This part closes the gear case of a robot's wrist and holds the bearing of the tool flange. 1,000 a year.

Datum: the wrist's front face, on the flange's axis; distances run toward the tool.
- Wrist: register bore Ø100; M4 threads on a 110 mm circle every 36° except at 0°, and one at x 75; a pin with a 5 mm head at x 61, y 17. The case's outline is R60, with an R24 lobe centred on x 57.
- Inside, a gear of Ø97 turns up to −4 mm, and a pinion of Ø21 at x 57 up to −3.5.
- Crossed roller bearing 60 x 76 x 8 from 24 to 32 mm; its thin outer ring must not be squeezed inward.
- A Ø98 ring with six M4 screws on an 88 mm circle clamps that bearing.
- Lip seal 65 x 80 x 8 from −2 to 6 mm, on a Ø65 hub.
- Tilting load about 20 N m.

Seal, register and bearing must share one axis, and nearly every face is machined. A casting would save little, so I mill it from a 6061-T6 block in two holdings and anodise it black.

The body follows the wrist's outline and is 22 mm thick. A 3 mm spigot, 99.96 mm across, centres it and stops 1 mm short of the gear. It is cut away by a Ø26 recess over the pinion. Ten 4.5 mm holes take the screws, and the pin only sets the angle.

In front stands a Ø98 nose, up to 30.5 mm, with six scallops between the clamp screws. The bearing slides into a 76.01 mm seat, so nothing squeezes its ring. The seat is 6.5 mm deep and leaves the ring 1.5 mm proud, so the clamp presses on the bearing and never on the nose.

The seal sits in an Ø80 pocket from behind, and a Ø70 bore joins the two seats.

CAD program (OpenSCAD, mm):

```openscad
// End housing. z runs toward the tool from the wrist's centre, so the wrist's front face, the brief's datum, lies at z = 100.

$fn = 192;
eps = 0.01;

SLIP = 0.04;  // off a spigot's diameter
SLIDING = 0.01;  // on the seat of a bearing's standing ring, H7: it slides in
DOWEL_HEAD = 5;  // a diamond pin's head
DOWEL_LENGTH = 10;

// M4
SCREW = 4;
PITCH = 0.7;
TAP_DRILL = 3.3;
CLEARANCE = 4.5;

// inner diameter, outer diameter, width
RA6008 = [60, 76, 8];
OUTPUT_SEAL = [65, 80, 8];

RING_R = 60;
RING_FACE = 100;
J6_MODULE = 1;
J6_PINION_TEETH = 19;
J6_GEAR_TEETH = 95;
TUBE_OFF = J6_MODULE * (J6_PINION_TEETH + J6_GEAR_TEETH) / 2;
GEAR_ROOM = 100;
J6_BEARING_AT = 124;
J6_BEARING_END = J6_BEARING_AT + RA6008[2];
NOSE_END = J6_BEARING_END - 1.5;
OUTPUT_SEAL_AT = 106;  // it runs on the output gear's hub, and keeps the grease off the crossed roller bearing
END_FACE = 122;
NOSE_D = 98;
LOBE_R = 24;
NOSE_SCALLOP = [20, 4];  // the scallops between the clamp ring's screws: diameter and depth
END_SCREW_CIRCLE = 110;
CLAMP_FACE = 142;
CLAMP_SCREW_CIRCLE = 88;
CLAMP_SCREW_LENGTH = 20;
CLAMP_TAP_DEPTH = ceil(CLAMP_SCREW_LENGTH - (CLAMP_FACE - NOSE_END) + 2 * PITCH);
END_SPIGOT = 3;
TUBE_SEAT_D = 26;
END_HOUSING_BORE = 70;

module ring_of(count, circle, start = 0, first = 0) {
    for (k = [first : count - 1])
        rotate(start + 360 * k / count)
            translate([circle / 2, 0])
                children();
}

// A blind hole down from z = 0, with the narrower drill's end below its full diameter.
module blind_hole(d, depth, drill, drilled) {
    translate([0, 0, -depth])
        cylinder(d = d, h = depth + eps);
    translate([0, 0, -drilled])
        cylinder(d = drill, h = drilled);
}

// A round machined bore down from z = 0, with a lead-in chamfer at its mouth.
module seat(d, depth, lead) {
    rotate_extrude()
        polygon([
            [0, -depth],
            [d / 2, -depth],
            [d / 2, -lead],
            [d / 2 + lead, 0],
            [d / 2 + lead, eps],
            [0, eps]
        ]);
}

module end_outline() {
    hull() {
        translate([TUBE_OFF, 0])
            circle(r = LOBE_R);
        circle(r = RING_R);
    }
}

module nose_outline() {
    difference() {
        circle(d = NOSE_D);
        ring_of(6, NOSE_D + NOSE_SCALLOP[0] - 2 * NOSE_SCALLOP[1], 30)
            circle(d = NOSE_SCALLOP[0]);
    }
}

module spigot_outline() {
    difference() {
        circle(d = GEAR_ROOM - SLIP);
        translate([TUBE_OFF, 0])
            circle(d = TUBE_SEAT_D);
    }
}

module end_screw_clear() {
    translate([0, 0, RING_FACE - eps])
        cylinder(d = CLEARANCE, h = END_FACE - RING_FACE + 2 * eps);
}

difference() {
    union() {
        translate([0, 0, RING_FACE])
            linear_extrude(END_FACE - RING_FACE)
                end_outline();
        translate([0, 0, END_FACE - 1])
            linear_extrude(NOSE_END - END_FACE + 1)
                nose_outline();
        translate([0, 0, RING_FACE - END_SPIGOT])
            linear_extrude(END_SPIGOT + 1)
                spigot_outline();
    }

    translate([0, 0, RING_FACE - END_SPIGOT - 1])
        cylinder(d = END_HOUSING_BORE, h = NOSE_END - RING_FACE + END_SPIGOT + 2);

    // bearing
    translate([0, 0, NOSE_END])
        seat(RA6008[1] + SLIDING, NOSE_END - J6_BEARING_AT, 0.5);

    // output seal
    translate([0, 0, RING_FACE - END_SPIGOT])
        mirror([0, 0, 1])
            seat(OUTPUT_SEAL[1], OUTPUT_SEAL_AT - RING_FACE + END_SPIGOT, 0.8);

    // end screws
    ring_of(10, END_SCREW_CIRCLE, first = 1)
        end_screw_clear();
    translate([TUBE_OFF + 18, 0])
        end_screw_clear();

    // clamp ring's screws
    translate([0, 0, NOSE_END])
        ring_of(6, CLAMP_SCREW_CIRCLE)
            blind_hole(SCREW, CLAMP_TAP_DEPTH, TAP_DRILL, CLAMP_TAP_DEPTH + ceil(2.5 * PITCH));

    // dowel
    translate([TUBE_OFF + 4, 17, RING_FACE])
        mirror([0, 0, 1])
            blind_hole(DOWEL_HEAD, DOWEL_LENGTH / 2 + 0.5, DOWEL_HEAD - 0.2, DOWEL_LENGTH / 2 + 1.5);
}
```
